Two upright rows of a cable duct need a tie between them that also anchors cable bundles with 19 mm straps. One row may be unbolted, so up to 70 N hangs on each tie for years.

Let x run from the duct's middle, y up from the tie's middle, z forward from the plane where an identical duct, with an identical tie, stands back to back and must be clamped on. The hollow spines have floors at x ±72.5 and room from z 3.5 to 23.8. Their hooks have stems at y ±82, barbs reaching in to ±80.4 with undersides at x ±61.5, between z 9 and 21. Bosses for 5 mm thread-forming screws face inward at x ±60, y ±65, z 55.2, and the spines' front walls stand at z 84.5 to 88. Cables need the middle 70 mm free in front of z 25. V-0 material, 36,000 a year.

A plate would block the cables and waste material, so the tie is a ladder 145 × 156 × 20, injection moulded in PC-ABS V-0. Its two feet fill the spines' room, and 3 mm nibs snap under the hooks to hold it while it is screwed.

Hooks alone would let the rows lean. Four ears therefore run forward along the spines to the screw bosses, and their toes bear on the front walls. They taper toward the front and leave 78 mm between them at the root.

The middle band has four windows, 16 × 21. A 19 mm strap passes round the 11 mm posts between them. These posts bend under the hanging load, so window corners have a 1.5 radius.

Two bosses at y ±65 stand 3.5 proud of the back and meet those of the facing tie, each with a 6.6 hole for an M6 bolt. A slide on each side forms the ears' flat faces and holes.

The part in CadQuery (millimetres):

```python
"""Cross member. A ladder between two feet, with an ear at each corner; its bosses meet those of the other channel's ladder.

Here z runs forward from the ladder's back, which lies 3.5 in front of the plane where the two ducts meet."""

from math import radians, tan
import cadquery as cq

WIDTH = 152
DRAFT, RIB_DRAFT = 1, 0.5
PLAY = 0.3  # between mouldings that slide together
FLOOR_R = 0.8  # round the floors of pockets
FORMING_HOLE = 5.5
WALL, RIB = 3.5, 2
SPINE_D = 88
SPINE_T = 16
SPINE_INNER_R = 1.5
HOOK_SPAN = 157
HOOK_WINDOW = (7, 12)
HOOK_UNDER = 14.5
CROSS_W, CROSS_H, CROSS_D = WIDTH - 2 * WALL, 156, 20
NIB_T, NIB_SPAN = 3, HOOK_SPAN + HOOK_WINDOW[0] - 2 * PLAY  # the hooks catch these nibs
CROSS_WEB, CROSS_RIM, RAIL_H, BAND_H, BAR_Y, BAR_T = 3, 3, 26, 30, 34, 2.5  # walls and pockets
EAR_X, EAR_T, EAR_L, EAR_RIB = WIDTH / 2 - SPINE_T, 3, SPINE_D - WALL - SPINE_INNER_R, 18  # the ears hold the rows square
STRAP_WINDOW, STRAP_PITCH, STRAP_COUNT = (16, 21), 27, 4  # a finger leads a 19 mm hook-and-loop strap round the posts between them
OPENING_R = CROSS_WEB / 2  # in the corners of the ladder's gaps and strap windows, which carry the cables' weight
BOLT_Y, BOLT_HOLE, BOSS_D = (CROSS_H - RAIL_H) / 2, 6.6, 14.5  # M6 bolts join the channels back to back, at 2 N m
FENCE_Y = WALL + CROSS_D + PLAY
BRACE_RISE = SPINE_D - WALL - FENCE_Y
BRACE_Y = FENCE_Y + (RIB + BRACE_RISE) / 2  # where the spines' screw bosses stand, forward from the plane where the ducts meet
SLOPE = tan(radians(DRAFT))


def span(middle, size):
    return middle - size / 2, middle + size / 2


def pad(xs, ys, z0, z1, radius=0, angle=DRAFT):
    """A drafted block or window, narrowing from z0 to z1."""
    plan = cq.Sketch().rect(abs(xs[1] - xs[0]), abs(ys[1] - ys[0]))
    if radius:
        plan = plan.vertices().fillet(radius).reset()
    base = cq.Plane(origin=(sum(xs) / 2, sum(ys) / 2, z0), xDir=(1, 0, 0), normal=(0, 0, z1 - z0))
    return cq.Workplane(base).placeSketch(plan).extrude(abs(z1 - z0), taper=angle)


def pocket(xs, ys, z0, z1, radius):
    """A drafted pocket from z0 to its floor at z1, round in all its corners."""
    return pad(xs, ys, z0, z1, radius).edges(">Z" if z1 > z0 else "<Z").fillet(FLOOR_R)


def ear():
    """A channel that carries a rail forward along the spine: it is screwed to a boss, and its toe bears on the spine's front wall."""
    root, knee, inside, lean = CROSS_D - 1.5, BRACE_Y - WALL, EAR_X - EAR_T, tan(radians(RIB_DRAFT))
    block = pad((inside - EAR_RIB, EAR_X + 2), span(0, RAIL_H - 2 * SLOPE * root), root, EAR_L, angle=RIB_DRAFT)
    hollow = pad((0, inside + lean * (EAR_L - knee)), span(0, RAIL_H - 2 * CROSS_RIM + 2 * lean * (EAR_L - CROSS_D)), EAR_L, root, angle=RIB_DRAFT)
    side = (
        cq.Workplane("XZ")
        .polyline([(0, 0), (EAR_X, 0), (EAR_X, EAR_L), (inside - EAR_T, EAR_L), (inside - EAR_RIB, knee), (0, knee)])
        .close()
        .extrude(RAIL_H, both=True)
    )
    hole = cq.Workplane("YZ", origin=(EAR_X, 0, knee)).circle(FORMING_HOLE / 2).extrude(-2 * EAR_T)
    return block.cut(hollow).intersect(side).cut(hole)


clear = EAR_X - EAR_T
part = pad(span(0, CROSS_W), span(0, CROSS_H), 0, CROSS_D)
for way in (1, -1):
    part = part.union(pad(span(way * (WIDTH / 2 - HOOK_UNDER + NIB_T / 2), NIB_T), span(0, NIB_SPAN), 0, CROSS_D))
part = part.edges(">Z").fillet(1)

for way in (1, -1):
    gaps = ((BAND_H / 2, BAR_Y - BAR_T / 2), (BAR_Y + BAR_T / 2, CROSS_H / 2 - RAIL_H))
    for a, b in gaps:
        part = part.cut(pad((-clear, clear), (way * a, way * b), CROSS_D, 0, OPENING_R))
    part = part.cut(pocket((-clear, clear), span(way * BOLT_Y, RAIL_H - 2 * CROSS_RIM), CROSS_D, CROSS_WEB, 1))
    third = (CROSS_H - CROSS_RIM) / 3
    for k in (-1, 0, 1):
        part = part.cut(pocket((way * EAR_X, way * (CROSS_W / 2 - CROSS_RIM)), span(k * third, third - CROSS_RIM), CROSS_D, CROSS_WEB, 1))
part = part.cut(pocket((-clear, clear), span(0, BAND_H - 2 * CROSS_RIM), CROSS_D, CROSS_WEB, 1))

strap = pad(span(0, STRAP_WINDOW[0]), span(0, STRAP_WINDOW[1]), CROSS_WEB, 0, OPENING_R)
for i in range(STRAP_COUNT):
    part = part.cut(strap.translate(((i - (STRAP_COUNT - 1) / 2) * STRAP_PITCH, 0, 0)))

corner = ear()
for y in (-BOLT_Y, BOLT_Y):
    for turn in (0, 180):
        part = part.union(corner.rotate((0, 0, 0), (0, 0, 1), turn).translate((0, y, 0)))

for y in (BOLT_Y, -BOLT_Y):
    foot = cq.Vector(0, y, -WALL)
    part = part.union(cq.Workplane(obj=cq.Solid.makeCone(BOSS_D / 2 - SLOPE * WALL, BOSS_D / 2, WALL, foot)))
    part = part.cut(cq.Workplane(obj=cq.Solid.makeCone(BOLT_HOLE / 2, BOLT_HOLE / 2 + SLOPE * (WALL + CROSS_WEB), WALL + CROSS_WEB, foot)))

result = part
```
